A soft, oil-filled pad wipes the raceways at each end of a ball guide's block. Something stiff must hold the pad on under two small screw heads. That is this part.

Heights are from the floor of the rail's channel, widths from its centre.

- The channel is 35 mm wide between hardened walls.
- The pad is 34.4 mm wide and reaches from 0.7 to 9.3 mm high. A round saddle of 12.4 mm radius, centred 17 mm high, is cut from its top. On each side a round tongue reaches 1.8 mm further out, into the rail's raceway.
- Two M2 cap screws pass at 5.8 mm each side, 3.2 mm high. Steel sleeves in the pad take their clamping force.
- The part travels with the block at up to 1 m/s and must never touch the rail.
- Oily surroundings; 600 a year.

The pad is too soft to sit under a screw head, so the plate lies between them: it passes the two heads' force to the sleeves and covers the pad's back. It follows the pad's height and saddle, but is only 33 mm wide. That leaves 1 mm to each rail wall, where the pad itself has 0.3 mm beside its tongues, so steel cannot scrape the hardened wall.

One millimetre of DC01 is enough, because the sleeves take the clamping force and the plate only keeps the pad from lifting. The 2.2 mm holes keep about 1.4 mm of metal to the lower edge and to the saddle.

The part is flat with no threads, so it is laser-cut, deburred by tumbling and zinc-plated. Its outer corners are rounded to 1 mm.

The part in build123d (millimetres):

```python
"""Oiler plate. X runs along the travel and Y across from the channel's centre; the channel's floor is at Z = 20."""

from build123d import *

CLEAR = {2: 2.2, 2.5: 2.9, 3: 3.4, 4: 4.5, 5: 5.5}
BALL_Y = 17
BALL_Z = 25
BLOCK_W = 33
RETURN_CAP_W = 34.4
RETURN_CAP_H = 8.6
RETURN_SADDLE_D = 24.8
RETURN_SCREWS = [(y, 23.2) for y in (-5.8, 5.8)]
OILER_PLATE_T = 1
SCREW_Z = 37
BELOW = (Align.CENTER, Align.CENTER, Align.MAX)
WAYS = {"+X": (1, 0, 0), "-X": (-1, 0, 0), "+Y": (0, 1, 0), "-Y": (0, -1, 0), "+Z": (0, 0, 1), "-Z": (0, 0, -1)}


def across(x):
    """The plane square to the travel at x; its sketches read (Y, Z)."""
    return Plane.YZ.offset(x)


def facing(way, *points):
    """Places whose z axis points the given way."""
    return [Plane(point, x_dir=(0, 1, 0) if "X" in way else (1, 0, 0), z_dir=WAYS[way]).location for point in points]


def holes(places, diameter, depth):
    with Locations(*places):
        Cylinder(diameter / 2, depth, align=BELOW, mode=Mode.SUBTRACT)


def block_end_outline(width=RETURN_CAP_W, tongue=0):
    """The outline of pad and plate; the pad's tongues reach into the rail's raceways, and the plate has none."""
    with BuildSketch() as sketch:
        with Locations((0, BALL_Z)):
            RectangleRounded(width, RETURN_CAP_H, 1)
        with Locations((0, SCREW_Z)):
            Circle(RETURN_SADDLE_D / 2, mode=Mode.SUBTRACT)
        if tongue:
            with Locations((-BALL_Y, BALL_Z), (BALL_Y, BALL_Z)):
                Circle(tongue / 2)
    return sketch.sketch


thickness = OILER_PLATE_T
width = BLOCK_W
tongue = 0

with BuildPart() as part:
    extrude(across(0) * block_end_outline(width, tongue), thickness)
    holes(facing("-X", *[(0, y, z) for y, z in RETURN_SCREWS]), CLEAR[2], thickness)

result = part.part
```
